A servo motor turns a ball screw that lies along a machine's deck. The screw's own bearings take the thrust; your part holds only the motor.

Datum: the milled seat on the deck, below the screw's axis, in the plane of the motor's flange.
- Screw axis: nominally 71 mm above the seat. The pads under the screw's bearings are faced at assembly to bring it to its nut's height, so each machine differs a little.
- Motor: 130 mm square flange, 110 mm pilot, four 9 mm holes at ±51.3 mm both ways. It weighs 8 kg, is 175 mm long and hangs out to the rear. Peak torque 28.6 N·m.
- In front, a coupling guard ends 27 mm from the flange plane.
- Above, the moving table passes 141 mm over the seat.
- To each side, stay within 140 mm of the axis.

The deck is 17 mm thick at the seat and can be tapped. Twelve a year; the motor must line up with the screw without adjustment.

Alignment without adjustment means that the pilot bore and the foot must be machined relative to each other. One upright plate offers both faces, so nothing needs welding. It is laser cut from S235; then the foot is faced and the 110.1 mm bore is cut 71.5 mm above it, 0.5 mm more than the screw's nominal height.

The plate is 25 mm thick, which fits the 27 mm in front of the flange. Its top ends level with the motor, at 136 mm, and clears the table by 5 mm. Below the bore 16 mm of steel remain.

The foot spreads to 248 mm, with ears 30 mm high for four M10 screws outside the motor's width. The motor's weight tips the plate with about 78 N x 80 mm = 6.3 N·m; over half the plate's thickness that is 0.5 kN, shared by four screws. The motor's screws go into M8 threads in the plate.

Screws alone would not line the motor up: M10 screws leave the plate 0.5 mm of play each way in their 11 mm holes, and a bore at a fixed height cannot follow the screw's fitted height. So the 0.5 mm to spare on the foot is faced off at assembly to the screw's measured height; the model shows the plate as fitted, at the nominal 71 mm. Each ear has a 6 mm dowel hole, 96 mm from the axis, between the screws, whose 16 mm heads leave 8 mm for the reamer. The holes are first drilled to 5.8 mm. A turned plug that fits both the bore and the screw's end centres the plate while its screws are tightened and the dowel holes are drilled on into the deck and reamed through both, for two 6 x 40 mm dowels; from then on every motor lines up by its pilot.

The model, in FreeCAD:

```python
"""Y motor bracket. The origin lies on the seat below the screw's axis, midway through the plate: 12.5 mm in front of the motor's flange plane. +Y is to the rear."""

import FreeCAD as App
import Part
from FreeCAD import Vector

UP = Vector(0, 0, 1)
REAR = Vector(0, 1, 0)


def both(half, middle=0):
    return middle - half, middle + half


def grid(xs, ys, zs):
    """All points of these coordinates; each is one number or several."""
    xs, ys, zs = (v if isinstance(v, (tuple, list)) else (v,) for v in (xs, ys, zs))
    return [(x, y, z) for x in xs for y in ys for z in zs]


CLEAR = {3: 3.4, 4: 4.5, 5: 5.5, 6: 6.6, 8: 9, 10: 11, 16: 17.5}
LEAD_IN = 1
FRAME_Z = (120, 740)
DECK_T = 20
DECK_Z = FRAME_Z[1] + DECK_T
SEAT_DEPTH = 3
SUPPORT_AXIS = 48
MOTOR_W = 130
MOTOR_PILOT = 110
MOTOR_HOLES = grid(both(51.3), both(51.3), 0)  # 145 circle
SEAT_Z = DECK_Z - SEAT_DEPTH
PAD_T = 23  # nominal thickness of the pads under the screw's bearings, which are faced at assembly until the screw lies at its nut's height
Y_SCREW_Z = SEAT_Z + PAD_T + SUPPORT_AXIS  # nominal; the bracket is made with 0.5 more on its foot, which is faced at assembly to the screw's height
Y_BRACKET_T = 25
Y_BRACKET_EAR = 30
Y_BRACKET_W = 248
Y_BRACKET_HOLES = grid((-108, -84, 84, 108), 0, Y_BRACKET_EAR)
PIN_D = 6
Y_BRACKET_DOWELS = grid(both(96), 0, Y_BRACKET_EAR)  # drilled 5.8, and reamed together with the deck once the bore is centred on the screw


def drill(part, points, face, d, depth):
    """Holes that enter at points, in a face that looks toward face."""
    return part.cut([Part.makeCylinder(d / 2, depth, Vector(*p), face * -1) for p in points])


def ease(part, points, face, d):
    """Lead-in chamfers at the mouths of bores."""
    return part.cut([
        Part.makeCone(d / 2 - LEAD_IN, d / 2 + LEAD_IN, 2 * LEAD_IN, Vector(*p) - face * (2 * LEAD_IN), face)
        for p in points
    ])


def make_y_motor_bracket():
    axis, w, foot, ear, t = Y_SCREW_Z - SEAT_Z, MOTOR_W / 2 + 3, Y_BRACKET_W / 2, Y_BRACKET_EAR, Y_BRACKET_T / 2
    top = axis + MOTOR_W / 2
    corners = [(-foot, 0), (foot, 0), (foot, ear), (w, ear), (w, top), (-w, top), (-w, ear), (-foot, ear)]
    outline = Part.makePolygon([Vector(x, -t, z) for x, z in corners + corners[:1]])
    part = Part.Face(outline).extrude(REAR * (2 * t))

    # inner corners between the ears and the motor plate
    inner = [
        e for e in part.Edges
        if min(e.CenterOfMass.distanceToPoint(Vector(x, 0, ear)) for x in both(w)) < 0.01
    ]
    part = part.makeFillet(5, inner)

    part = drill(part, [(0, t, axis)], REAR, MOTOR_PILOT + 0.1, 2 * t)
    part = ease(part, [(0, t, axis)], REAR, MOTOR_PILOT + 0.1)
    part = drill(part, [(u, t, axis + v) for u, v, _ in MOTOR_HOLES], REAR, 8, 2 * t)
    part = drill(part, Y_BRACKET_HOLES, UP, CLEAR[10], ear)
    part = drill(part, Y_BRACKET_DOWELS, UP, PIN_D, ear)
    return part


result = make_y_motor_bracket()
Part.show(result)
```
